Four of these in each fixture, 80,000 a year, carry 0.3 A to the pins of a G13 tube and also keep the tube from turning back. Take the tube's axis as datum. A pin 2.4 mm thick swings round at a radius of 6.35 mm and comes to rest level with the axis; the part must press on it from outside with 2 to 8 N, and hold it there. The holder offers anchoring posts about 22 mm below the axis, between 9 and 17 mm out, in a space 7.6 mm deep and open to 19 mm out. A lead is soldered on near the anchor. The pin should wipe the surface at every tube change.

The anchor lies far below the pin, which suits a long, soft arm: a strip with an 18.5 mm straight arm on a 6.5 mm tag. Near the top, two flanks at 25° form a hollow. The pin rides over the edge, wipes it and drops in, so one piece is both contact and detent.

Spring-hard phosphor bronze, 0.5 x 7.2 mm, is tinned for soldering and contact. The free arm leans in 6° further than its working position and presses with an estimated 3.3 to 3.7 N. At the foot that gives 3.7 x 21.8 / 0.3 = 269 MPa at rest, and somewhat more as the pin rides over the edge; spring-hard strip bears both elastically. With a lean of only 4.5° the estimate would be 2.5 to 2.8 N, but at the low end of the tolerances the force might drop to about 1.6 N, below the 2 N asked. The 6° lift that low end to 1.6 x 6 / 4.5 = 2.1 N. Samples must be measured.

Inside bend radii are 1 mm, two thicknesses, for hard strip in a progressive die. The tag has a 1.5 mm hole for the lead.

The part in CadQuery (millimetres):

```python
"""Contact, drawn as a resting pin holds it. It is formed with its arm leaning in 6° further."""

from math import cos, radians, sin, tan
import cadquery as cq

PIN_D = 2.4
PIN_PITCH = 12.7
ROOM = 7.6
CONTACT_T, CONTACT_R, CONTACT_W = 0.5, 1, ROOM - 0.4
TAG, TAG_HOLE, ARM, FLANK, TIP = 6.5, 1.5, 18.5, 1.2, 2.5  # two flanks make the hollow that the pin drops into
ARM_ANGLE, FLANK_ANGLE, LEAD_IN = 6, 25, 15
CONTACT = [TAG, ARM_ANGLE - 90, ARM, -ARM_ANGLE - FLANK_ANGLE, FLANK, 2 * FLANK_ANGLE, FLANK, -FLANK_ANGLE - LEAD_IN, TIP]
arm, flank, turn = radians(ARM_ANGLE), radians(FLANK_ANGLE), CONTACT_R + CONTACT_T / 2
at_root, at_crest = turn * tan(radians(90 - ARM_ANGLE) / 2), turn * tan((arm + flank) / 2)
to_hollow, to_root = at_crest + FLANK + turn * tan(flank), at_root + ARM + at_crest
ROOT_X = PIN_PITCH / 2 + (PIN_D + CONTACT_T) / 2 / cos(flank) - to_hollow * sin(flank) + to_root * sin(arm)
TAG_Y = -to_hollow * cos(flank) - to_root * cos(arm)
TAG_END = ROOT_X + at_root + TAG
TAG_HOLE_X = TAG_END - TAG / 2


def folded(runs, t, r, start=(0, 0), heading=0):
    """The section of a folded sheet, from the runs and bends of its middle line."""
    (x, y), way = start, radians(heading)
    left, right = [], []

    def mark():
        dx, dy = -sin(way) * t / 2, cos(way) * t / 2
        left.append((x + dx, y + dy))
        right.append((x - dx, y - dy))

    mark()
    for k, size in enumerate(runs):
        for _ in range(2):  # the middle of each run, then its end
            if k % 2:
                bend = r + t / 2 if size > 0 else -r - t / 2
                after = way + radians(size) / 2
                x += bend * (sin(after) - sin(way))
                y -= bend * (cos(after) - cos(way))
                way = after
            else:
                x += size / 2 * cos(way)
                y += size / 2 * sin(way)
            mark()

    section = cq.Workplane("XY").moveTo(*left[0])
    for k in range(len(runs)):
        middle, end = left[2 * k + 1], left[2 * k + 2]
        section = section.threePointArc(middle, end) if k % 2 else section.lineTo(*end)
    section = section.lineTo(*right[-1])
    for k in reversed(range(len(runs))):
        middle, end = right[2 * k + 1], right[2 * k]
        section = section.threePointArc(middle, end) if k % 2 else section.lineTo(*end)
    return section.close()


contact = folded(CONTACT, CONTACT_T, CONTACT_R, start=(TAG_END, TAG_Y), heading=180).extrude(CONTACT_W / 2, both=True)
tag_hole = cq.Workplane("XZ", origin=(TAG_HOLE_X, TAG_Y, 0)).circle(TAG_HOLE / 2).extrude(1, both=True)

result = contact.cut(tag_hole)
```
